- Moving jaw of a mains screw terminal: it pulls a 0.5 to 2.5 mm² wire against the back of a fixed tab, 5 wide and 1 thick.
- Datum: screw axis and the tab's back face.
- An M3 screw comes from the front and its tip bears on the tab's front face. Its head's underside is 8 from that face. Turning it must draw the jaw forward, with 0.5 N m.
- The plastic pocket is 9.6 wide and 6.4 high round the axis; its rear stop lies 4.7 behind the tab. The jaw must open 3 or more and close fully.
- Wires enter along the height through a 3.6 hole, centred 1.8 behind the tab. No wire may slip in behind the jaw. For this there is a slot, 3.2 wide, from 3.2 to 5.5 off the axis, reaching 8 behind the tab.
- Dry cabinet; 200,000 a year.

At this number a strip folded in a progressive die beats a machined block. The strip is 1.5 mm DC01, bent into a frame 9 mm wide and 6 long. Its ends overlap in front and are tapped together, which gives M3 a thread 3 mm long, one diameter. The jaw opens 4.7 - 1.5 = 3.2 mm.

The screw pulls with about 0.5 / (0.18 x 0.003) = 930 N. The side walls are of the same strip and give at the corners, so over the 7.5 mm between their middles the floor bends at about 930 x 7.5 x 3 / 16 / 2.25 = 580 MPa. Soft DC01 yields at 280 or less, so the cage is thinly case-hardened; a torque test must confirm the core. Zinc plating protects it.

A tongue 2.6 mm wide bends back from the floor and reaches 3 mm behind it. With the jaw closed, it still bars the wire hole, leaving 0.5 mm at each side.

The part in CadQuery (millimetres):

```python
"""Terminal cage. A strip folded round the wire; its ends overlap and carry the thread.

Z runs forward along the screw axis from the cage's back, which lies 4.7 behind the tab's back face
when the jaw is open; +Y points to the wire hole.
"""

import cadquery as cq

SCREW_D = 3
CAGE_W = 9
CAGE_L = 6
CAGE_T = 1.5
CAGE_R = 0.75
CAGE_TRAVEL = 3.2
GUARD_W, GUARD_L = 2.6, 3  # the tongue that shuts the mouth behind the cage
TAB_T = 1
CAGE_H = 3 * CAGE_T + CAGE_TRAVEL + TAB_T + CAGE_R
CAGE_LAP = CAGE_W / 2 - CAGE_T - CAGE_R
CAGE_ARMS = [(-1, CAGE_H - CAGE_T - 0.05, CAGE_LAP + CAGE_R / 3), (1, CAGE_H, CAGE_LAP + CAGE_T)]  # side, height, reach past the screw

cage = cq.Workplane("XY")
for way, top, reach in CAGE_ARMS:
    bend = way * CAGE_LAP
    outer = way * CAGE_W / 2
    inner = way * (CAGE_W / 2 - CAGE_T)
    arm = (
        cq.Workplane("XZ")
        .moveTo(0, 0)
        .lineTo(bend, 0)
        .tangentArcPoint((outer, CAGE_R + CAGE_T), relative=False)
        .lineTo(outer, top - CAGE_R - CAGE_T)
        .tangentArcPoint((bend, top), relative=False)
        .lineTo(-way * reach, top)
        .lineTo(-way * reach, top - CAGE_T)
        .lineTo(bend, top - CAGE_T)
        .tangentArcPoint((inner, top - CAGE_T - CAGE_R), relative=False)
        .lineTo(inner, CAGE_T + CAGE_R)
        .tangentArcPoint((bend, CAGE_T), relative=False)
        .lineTo(0, CAGE_T)
        .close()
        .extrude(CAGE_L / 2, both=True)
    )
    cage = cage.add(arm) if not cage.solids().vals() else cage.union(arm)

# guard tongue, bent back from the floor
guard = (
    cq.Workplane("YZ")
    .moveTo(0, 0)
    .lineTo(CAGE_L / 2, 0)
    .tangentArcPoint((CAGE_L / 2 + CAGE_R, -CAGE_R), relative=False)
    .lineTo(CAGE_L / 2 + CAGE_R, -GUARD_L)
    .lineTo(CAGE_L / 2 + CAGE_R + CAGE_T, -GUARD_L)
    .lineTo(CAGE_L / 2 + CAGE_R + CAGE_T, -CAGE_R)
    .tangentArcPoint((CAGE_L / 2, CAGE_T), relative=False)
    .lineTo(0, CAGE_T)
    .close()
    .extrude(GUARD_W / 2, both=True)
)
screw = cq.Workplane("XY", origin=(0, 0, CAGE_H / 2)).circle(SCREW_D / 2).extrude(CAGE_H)

result = cage.union(guard).cut(screw)
```
